Under the front half of a load deck, a 4 mm steel sheet needs support between its side rails, whose inner faces are 640 mm apart. Two equal members do this, centred 110 mm either side of the machine's middle. Each runs lengthwise between two cross tubes whose facing sides are 510 mm apart. Both tubes are 60 mm high, with their tops against the sheet.

The worst load is one foot of a heavy machine: 7.4 kN on a patch 100 mm long, halfway between the tubes. The deck is already heavy, so weight counts. It stands out in the rain. With two in each carrier, the yearly need is 240.

Taken as resting on its ends, the member sees 7,400 x (510 / 4 - 100 / 8) = 0.85 kN m. A flat bar on edge could carry that but would give the sheet only a narrow line to lie on and would tip under an off-centre foot. A closed tube does neither.

I use 60 x 40 hollow section with a 3 mm wall, in S355, standing on its narrow side. It matches the cross tubes' height, so the sheet lies flat over all of them. Its section modulus is about 8,600 mm³, which gives roughly 100 MPa.

The 40 mm width leaves the sheet free spans of 180 mm between the two members and 190 mm out to the side rails. Each piece is a plain square cut to 510 mm, welded at both ends, with no holes to drill.

CAD program (build123d, mm):

```python
"""Front stiffener."""

from build123d import *

SWIVEL_X = -65
DECK_L = 1620
TUBE = 60
DECK_IN_X = DECK_L / 2 - TUBE
CENTRE_L = 490
UNDER = 40
UNDER_WALL = 3
UNDER_R = 5


def box_tube(width, height, wall, radius, length):
    """Adds a hollow section that lies along x about the origin."""
    with BuildSketch(Plane.YZ) as section:
        RectangleRounded(width, height, radius)
        RectangleRounded(width - 2 * wall, height - 2 * wall, radius - wall, mode=Mode.SUBTRACT)
    extrude(section.sketch, amount=length / 2, both=True)


STIFFENER_ENDS = [(-DECK_IN_X, SWIVEL_X - CENTRE_L / 2 - TUBE), (SWIVEL_X + CENTRE_L / 2 + TUBE, DECK_IN_X)]
height = TUBE
length = STIFFENER_ENDS[1][1] - STIFFENER_ENDS[1][0]

with BuildPart() as tube:
    box_tube(UNDER, height, UNDER_WALL, UNDER_R, length)

result = tube.part
```
